Two fin towers stand either side of a fan and give a processor's 450 W to the air. This is the main pack of one tower. Heights count from the processor's lid, y from the fan's middle.

Eight upright 6 mm pipes pass through at x = ±9, y = 45.5 and at x = ±20.5, ±32 and ±43.5, y = 39.3. All are straight above 46 mm. They are soldered, 0.05 mm a side. A smaller pack below ends at 48.2 mm.

On top, at x = 0, y = 33, sits a nut 11 mm across that reaches 20.2 mm down. Its 15 mm flange must lie flat at 139.7 mm.

The fan and its screw heads fill the space to y = 18.5. A driver must pass straight down to 8.5 mm screw heads at x = ±27, y = 54. Room ends at x = ±67 and y = 67. The fan stalls at 81 Pa and drives both towers in series. We build 40,000 packs a year.

Area against air resistance settles this pack. Fifty-eight fins of 0.3 mm at 1.6 mm pitch fill the height and leave 1.3 mm gaps. At about 39 cm² a face, one pack offers 0.45 m². A pitch of 1.2 mm would more than double the friction at the same flow, which a fan of 81 Pa cannot afford.

The fins are aluminium 1050, pierced, collared, folded and zipped in a progressive die, then nickel plated so that solder wets. Each is 120 mm wide and runs from y = 20 to 60, so the pipes stand near its middle.

Collars 1.52 mm high end 0.08 mm short of the next fin, and solder wicks into that seam. Paste comes down a 2 mm hole beside each collar. Folded tabs at the nose and both sides hold the pitch.

Two notches about 18 mm wide, open to the front, pass the driver. The top fin has no collars or tabs, so the nut's flange lies flat on it.

CAD program (FreeCAD, mm):

```python
"""Main fins. z = 0 is the underside of the lowest fin, 48.2 mm over the processor's lid; y counts from the fan's middle."""

import math

import FreeCAD as App
import Part
from FreeCAD import Vector

width = 120
depth = 120
pipe_d = 6
row_y = 39.3
pipes = [(9, 45.5, 18, 15, 3.3), (20.5, row_y, 24, 18, 3.3), (32, row_y, 27.5, 18, 3.5), (43.5, row_y, 29, 18, 1.8)]
legs = [(s * x, y) for x, y, *_ in pipes for s in (-1, 1)]
solder_gap = 0.1  # on the diameter
seat_d = pipe_d + solder_gap
paste_d, paste_web = 2, 1.7  # a needle lays solder paste down a hole beside each collar; the die leaves a web in place of a keyhole
collar_seam = 0.08  # each collar ends just short of the next fin, and the molten solder wicks in there
screw_y = 33
nut_d = 11
fin_t, fin_pitch = 0.3, 1.6
main_fins = 58
side = width / 2
front = depth / 2
back = 20
nose_y = 58
notch_y = 48
nose = [(8, nose_y, 8), (13, front, 8), (19.5, front, 0.5), (16.5, notch_y, 3)]
wing = [(34.5, notch_y, 3), (38, front, 1), (46.5, front, 0.5), (47.5, 57.5, 0.5), (52.5, front, 1),
        (side, front, 0.5), (side, 46.5, 0.5), (55, 49.5, 0.5), (61.1, row_y, 7)]
fin_half = nose + wing + [(55, 29, 0.5), (side, 32, 0.5), (side, back, 0.5)]
lock_w, lock_gap, lock_ys = 3.4, 0.8, (24.5, 53.5)  # folded tabs in pairs, drawn without their hooks


def whole(half):
    """A half outline and its mirror image."""
    return half + [(-x, y, r) for x, y, r in reversed(half)]


def rounded(corners):
    """A polygon of (x, y, corner radius)."""
    points = [Vector(x, y, 0) for x, y, _ in corners]
    arcs = []
    for i, (_, _, r) in enumerate(corners):
        corner = points[i]
        before = (points[i - 1] - corner).normalize()
        after = (points[(i + 1) % len(points)] - corner).normalize()
        half_angle = before.getAngle(after) / 2
        reach = r / math.tan(half_angle)
        start = corner + before * reach
        middle = corner + (before + after).normalize() * (r / math.sin(half_angle) - r)
        end = corner + after * reach
        arcs.append((start, middle, end))
    edges = []
    for i, (start, middle, end) in enumerate(arcs):
        edges.append(Part.LineSegment(arcs[i - 1][2], start).toShape())
        edges.append(Part.Arc(start, middle, end).toShape())
    return Part.Face(Part.Wire(edges))


def locks(x, ys):
    """Folded tabs as (from, to): a pair on the nose, and a pair at each y on both sides."""
    spans = [(-lock_gap / 2 - lock_w, -lock_gap / 2), (lock_gap / 2, lock_gap / 2 + lock_w)]
    return [((a, nose_y), (b, nose_y)) for a, b in spans] + [((s * x, y + a), (s * x, y + b)) for s in (-1, 1) for y in ys for a, b in spans]


pipe_seats = [(x, y, seat_d) for x, y in legs]
nut_seat = [(0, screw_y, nut_d + solder_gap)]
main_stack = (whole(fin_half), main_fins, locks(side, lock_ys), pipe_seats + nut_seat)


def paste_holes(collars):
    return [(x, y - (d + paste_d) / 2 - paste_web, paste_d) for x, y, d in collars]


def fin_stack(outline, count, tabs, collars):
    fin = rounded(outline)
    blank = fin.extrude(Vector(0, 0, fin_t))
    holes = [Part.makeCylinder(d / 2, fin_pitch, Vector(x, y, 0)) for x, y, d in collars + paste_holes(collars)]
    plate = blank.cut(holes)

    rings = [Part.makeCylinder(d / 2 + fin_t, fin_pitch - collar_seam, Vector(x, y, 0)) for x, y, d in collars]

    spacers = []
    for (x0, y0), (x1, y1) in tabs:
        dx = abs(x1 - x0) or 2 * fin_t
        dy = abs(y1 - y0) or 2 * fin_t
        spacers.append(Part.makeBox(dx, dy, fin_pitch, Vector((x0 + x1 - dx) / 2, (y0 + y1 - dy) / 2, 0)))
    spacers = Part.makeCompound(spacers).common(fin.extrude(Vector(0, 0, fin_pitch))).Solids

    layer = blank.multiFuse(rings + spacers).cut(holes).removeSplitter()
    layers = [layer] * (count - 1) + [plate]
    first, *rest = [one.translated(Vector(0, 0, k * fin_pitch)) for k, one in enumerate(layers)]
    return first.multiFuse(rest).removeSplitter()


result = fin_stack(*main_stack)
Part.show(result)
```
